An intermediate shaft in a slow gear train takes torque from one wheel and passes it to the next through teeth of its own. Heights are from the top of the lower gear plate.

It runs in two flanged bronze bushes of 6 mm bore and 6 mm length. Their inner faces are at 2 and 40 mm, so the bores cover -4 to 2 and 40 to 46.

The driven wheel has 60 teeth, module 1.25, 20°, profile shift -0.3. It lies at 18 to 26 mm, with its axis 45.625 mm away. The driving wheel must be fixed to this shaft at 27 to 32 mm; it is a steel disc with a 10 mm bore.

The worst torque is 8 Nm, as the drive runs onto its end stop in the cold. The shaft makes some five turns in 35 s, a few times a day, greased for life. Annual need: 3,000.

The centre distance gives 2 × 45.625 / 1.25 - 60 = 13 teeth. So few would be undercut, so I shift the profile by +0.3, which also matches the wheel's -0.3. The tip is 19.5 mm across.

At 8 Nm the teeth carry 8,000 / 8.125 = 985 N. I cut them in one piece with the shaft, in 42CrMo4: turned, hobbed, then nitrided and ground. The teeth run from 17 to 27 mm, 1 mm past the wheel on both sides.

Beside them the shaft is 9 mm on one side and 10.08 mm on the other, both below the 13.9 mm tooth root, so the hob runs out freely. The wheel presses onto a knurled seat of 10.08 mm and rests against the end of the teeth.

The journals are 5.95 mm. A bush sees at most about 750 N, or 750 / (6 × 6) = 21 MPa, and only for a moment. Shoulders at 2 and 39.6 mm leave 0.4 mm end play.

The part in FreeCAD (millimetres):

```python
"""Fourth pinion."""

import FreeCAD as App
import Part
from FreeCAD import Vector
from math import acos, cos, degrees, pi, radians, sin, tan

PLAY = 0.05
GAP = 42
PINION_TEETH = 13
SHIFT = 0.3
BACKLASH = 0.08
MODULES = (2, 1.25, 1, 1, 0.8, 0.6)
WHEEL_Z = ((5, 16.5), (18, 26), (27, 32), (33, 38), (27, 32), (33, 37))
PINION_Z = ((4, 18), (17, 27), (26, 33), (32, 38), (25, 33), (32, 38.5))
ARBORS = ((16, 20, 21), (6, 9, 10), (6, 9, 10))  # journal, body and knurled seat of the steel pinions
LARGE_BUSH, SMALL_BUSH = (16, 20, 16, 24, 2), (6, 10, 6, 14, 2)
END_PLAY = 0.4
KNURL = 0.08


def polar(r, angle):
    return Vector(r * cos(radians(angle)), r * sin(radians(angle)), 0)


SHOULDERS = (LARGE_BUSH[4], GAP - LARGE_BUSH[4] - END_PLAY)


def revolved(points):
    outline = Part.makePolygon([Vector(r, 0, z) for r, z in [*points, points[0]]])
    return Part.Face(outline).revolve(Vector(0, 0, 0), Vector(0, 0, 1), 360)


def prism(outline, z0, z1):
    face = Part.Face(outline)
    face.translate(Vector(0, 0, z0))
    return face.extrude(Vector(0, 0, z1 - z0))


def shaft_outline(steps, foot=(0.5, 0.5), edge=0.5):
    """Radius and height along a stepped shaft with chamfered ends; foot is the lower chamfer, deep and long."""
    z, points = steps[0], []
    for d, top in steps[1:]:
        points += [(d / 2, z), (d / 2, top)]
        z = top
    (r0, z0), (r1, z1) = points[0], points[-1]
    return [(r0 - foot[0], z0), (r0, z0 + foot[1]), *points[1:-1], (r1, z1 - edge), (r1 - edge, z1)]


def shaft(steps):
    return revolved([(0, steps[0]), *shaft_outline(steps), (0, steps[-1][1])])


def tip_diameter(stage, teeth):
    return MODULES[stage] * (teeth + 2 + 2 * (SHIFT if teeth == PINION_TEETH else -SHIFT))


def gear_outline(stage, teeth):
    """Involute teeth of 20 degrees, the first one on +x."""
    m, angle, shift = MODULES[stage], radians(20), SHIFT if teeth == PINION_TEETH else -SHIFT
    base, tip = m * teeth / 2 * cos(angle), tip_diameter(stage, teeth) / 2
    root = tip - 2.25 * m
    start = max(base, root)

    def flank(r, side, middle):
        roll = acos(min(base / r, 1))
        half = (pi / 2 + 2 * shift * tan(angle) - BACKLASH / m) / teeth + tan(angle) - angle - tan(roll) + roll
        return polar(r, middle + side * degrees(half))

    pitch = 360 / teeth
    curves = []
    for i in range(teeth):
        middle = i * pitch
        rising = [flank(r, -1, middle) for r in (start, (start + tip) / 2, tip)]
        falling = [flank(r, 1, middle) for r in (tip, (start + tip) / 2, start)]
        if start > root:
            curves.append(Part.LineSegment(flank(root, -1, middle), rising[0]))
        curves.append(Part.Arc(*rising))
        curves.append(Part.Arc(rising[-1], polar(tip, middle), falling[0]))
        curves.append(Part.Arc(*falling))
        if start > root:
            curves.append(Part.LineSegment(falling[-1], flank(root, 1, middle)))
        curves.append(Part.Arc(flank(root, 1, middle), polar(root, middle + pitch / 2), flank(root, -1, middle + pitch)))
    return Part.Wire([c.toShape() for c in curves])


def pinion_steps(stage):
    journal, body, seat = ARBORS[stage]
    reach = (SMALL_BUSH if stage else LARGE_BUSH)[2] - SHOULDERS[0]
    return (-reach, (journal - PLAY, SHOULDERS[0]), (body, PINION_Z[stage][0]), (tip_diameter(stage, PINION_TEETH), PINION_Z[stage][1]),
            (seat + KNURL, WHEEL_Z[stage + 1][1]), (body, SHOULDERS[1]), (journal - PLAY, GAP + reach))


stage = 1

z0, z1 = PINION_Z[stage]
pinion = shaft(pinion_steps(stage))
pinion = pinion.cut(Part.makeCylinder(20, z1 - z0, Vector(0, 0, z0)))
pinion = pinion.fuse(prism(gear_outline(stage, PINION_TEETH), z0, z1)).removeSplitter()

result = pinion
Part.show(result)
```
